Design the outer skin of a bench syringe pump, 228.6 mm wide with closed ends and a screwed floor; 1,200 a year. Take x from mid-width and y rearward from the lead screw. A deck carries the mechanism on M4 screws at (-98.4, ±8), (62, ±8) and (99.2, ±17). An 8 mm post passes through it at (72, 23.8), and a belt, to be reached from below, at x 80 to 86, y -11 to 2. Parts hang up to 52.5 mm below the deck and go in from underneath, among them the post's clamp spring with its 14 mm shim. The floor's feet are held by nuts 8 mm wide, which stand up inside at (±104, -87) and (±104, 18). In front, a lower shelf carries a 176 × 25.4 mm keypad centred on (0, -76.5), with a 63.5 × 12.7 mm display window at x = -46.6 and a flat tail at x = -3.5; its electronics reach 26 mm down. The rear wall takes a snap-in mains inlet, 47.5 × 27.5 mm, for 1 mm panels, centred at x = -75, 39.5 mm below the deck. It must carry earth, with no budget for moulds.

Earth and the lack of moulds point to sheet steel: 1 mm DC01, laser-cut flat, rolled and folded, then powder coated. It is 1 mm because the inlet snaps into that. Before coating, two 1 mm steel plates are welded in to close the ends, and an M4 earth stud is welded under the deck at (-68, -16). Powder insulates, so the stud, the deck's underside round the M4 holes and the inlet's rim are masked: the first two carry earth, and the rim stays 1 mm thick.

One section runs the full width, so deck, riser, shelf and front are a single piece without seams on top. The front is a half round of 15.5 mm radius that curls under and needs no separate panel. The three large bends have 8.5 mm inside radius and are made in two strokes each.

Underneath, a 113 mm opening between two lips lets the hanging parts in from below. The spring's shim reaches 6.8 mm past the rear lip's edge, so a 15 mm notch there lets it through; two 11 mm notches in the front lip clear the nuts of the front feet. Six holes in the lips take clinch nuts for the floor.

The deck's post hole is 9.2 mm, so the deck never touches the post. The belt's slot is 24 × 20 mm, large enough to reach it through. The window's opening is 0.75 mm larger all round than the keypad's, which hides the steel edge. A 9 × 3 mm slot passes the tail.

The part in CadQuery (millimetres):

```python
"""Cover. z = 0 is the bench, under 12 mm feet and a 1 mm floor; the deck's top lies at z = 75.5."""

import cadquery as cq

CLEAR = {2: 2.4, 3: 3.4, 4: 4.5}  # clearance holes
CLINCH_HOLE = {3: 4.2, 4: 5.4}
RUBBER_FOOT_H = 12  # height
CASE_W = 228.6
SHEET = 1
NOSE_R = 15.5
RISER_H = 31.5
CASE_Z = RUBBER_FOOT_H + SHEET
SHELF_Z = CASE_Z + 2 * NOSE_R
DECK_Z = SHELF_Z + RISER_H
NOSE_Y = -100.5  # middle of the half round
RISER_Y = -42.5
REAR_Y = 38.5
BEND_R = 9.5  # outside, at the deck and in the cove
FOLD_R = SHEET  # inside, at the rear lip
FRONT_LIP_Y, REAR_LIP_Y = -89, 24  # edges of the opening underneath
BASE_SCREWS = [(x, y) for x in (-88, 0, 88) for y in (-94, 30)]
LIP_NOTCH_D = 15  # the clamp's spring goes in through it
FEET = [(x, y) for x in (-104, 104) for y in (-87, 18)]
FOOT_NOTCH_D = 11  # in the front lip, round the feet's nuts
MECHANISM_L = 215.9
BLOCK_T = 19.05  # end block and pusher, along x
END_X = -MECHANISM_L / 2
BLOCK_SCREW_Y = 8
HOLDER_L = 50.8
HOLDER_X = MECHANISM_L / 2 - HOLDER_L
HOLDER_SCREWS = [(x, s * y) for x, y in ((4.85, BLOCK_SCREW_Y), (42, 17)) for s in (-1, 1)]
DECK_SCREWS = [(END_X + BLOCK_T / 2, s * BLOCK_SCREW_Y) for s in (-1, 1)] + [(HOLDER_X + x, y) for x, y in HOLDER_SCREWS]
BELT_SLOT_X, BELT_SLOT_Y, BELT_SLOT_R = (72, 96), (-16, 4), 3  # belt and set screws are reached through it
POST_X, POST_Y = 14.8, 23.8  # on the holder
POST_DECK_HOLE = 9.2
PANEL_Y = -76.5
WINDOW_X, WINDOW_L, WINDOW_W, WINDOW_R = -46.6, 63.5, 12.7, 2
WINDOW_MARGIN = 0.75  # the cover's opening lies behind the overlay's
TAIL_X, TAIL_SLOT = -3.5, (9, 3)  # the bare tail goes through
INLET_X, INLET_Z = -75, 36
INLET_CUT = (27.5, 47.5)  # along z, along x
INLET_CUT_R = 2


def case_outline(inset):
    """The case from its end, so far inside its skin; sketch x is the case's y."""
    fold_r = FOLD_R + SHEET
    cove_r = BEND_R - SHEET
    return (
        cq.Workplane("YZ")
        .moveTo(NOSE_Y, CASE_Z + inset)
        .lineTo(REAR_Y - fold_r, CASE_Z + inset)
        .tangentArcPoint((REAR_Y - inset, CASE_Z + fold_r), relative=False)
        .lineTo(REAR_Y - inset, DECK_Z - BEND_R)
        .tangentArcPoint((REAR_Y - BEND_R, DECK_Z - inset), relative=False)
        .lineTo(RISER_Y + BEND_R, DECK_Z - inset)
        .tangentArcPoint((RISER_Y + inset, DECK_Z - BEND_R), relative=False)
        .lineTo(RISER_Y + inset, SHELF_Z + cove_r)
        .tangentArcPoint((RISER_Y - cove_r, SHELF_Z - inset), relative=False)
        .lineTo(NOSE_Y, SHELF_Z - inset)
        .threePointArc((NOSE_Y - NOSE_R + inset, CASE_Z + NOSE_R), (NOSE_Y, CASE_Z + inset))
        .close()
    )


def holes(points, diameter, z):
    """Cutters for round holes in the sheet whose top lies at z."""
    return cq.Workplane("XY", origin=(0, 0, z)).pushPoints(points).circle(diameter / 2).extrude(-SHEET)


# bent sheet, open underneath
cover = case_outline(0).extrude(CASE_W / 2, both=True)
cover = cover.cut(case_outline(SHEET).extrude(CASE_W / 2, both=True))
cover = cover.cut(
    cq.Workplane("XY", origin=(0, (FRONT_LIP_Y + REAR_LIP_Y) / 2, CASE_Z))
    .box(CASE_W, REAR_LIP_Y - FRONT_LIP_Y, 4 * SHEET)
)

# deck
cover = cover.cut(holes(DECK_SCREWS, CLEAR[4], DECK_Z))
cover = cover.cut(holes([(HOLDER_X + POST_X, POST_Y)], POST_DECK_HOLE, DECK_Z))
cover = cover.cut(
    cq.Workplane("XY", origin=(sum(BELT_SLOT_X) / 2, sum(BELT_SLOT_Y) / 2, DECK_Z))
    .box(BELT_SLOT_X[1] - BELT_SLOT_X[0], BELT_SLOT_Y[1] - BELT_SLOT_Y[0], 4 * SHEET)
    .edges("|Z")
    .fillet(BELT_SLOT_R)
)

# shelf
cover = cover.cut(
    cq.Workplane("XY", origin=(WINDOW_X, PANEL_Y, SHELF_Z))
    .box(WINDOW_L + 2 * WINDOW_MARGIN, WINDOW_W + 2 * WINDOW_MARGIN, 4 * SHEET)
    .edges("|Z")
    .fillet(WINDOW_R)
)
cover = cover.cut(
    cq.Workplane("XY", origin=(TAIL_X, PANEL_Y, SHELF_Z)).slot2D(*TAIL_SLOT).extrude(-SHEET)
)

# inlet, in the rear wall
cover = cover.cut(
    cq.Workplane("XY", origin=(INLET_X, REAR_Y, INLET_Z))
    .box(INLET_CUT[1], 4 * SHEET, INLET_CUT[0])
    .edges("|Y")
    .fillet(INLET_CUT_R)
)

# lips
cover = cover.cut(holes(BASE_SCREWS, CLINCH_HOLE[3], CASE_Z + SHEET))
cover = cover.cut(holes([(HOLDER_X + POST_X, POST_Y)], LIP_NOTCH_D, CASE_Z + SHEET))
cover = cover.cut(holes(FEET[::2], FOOT_NOTCH_D, CASE_Z + SHEET))

result = cover
```
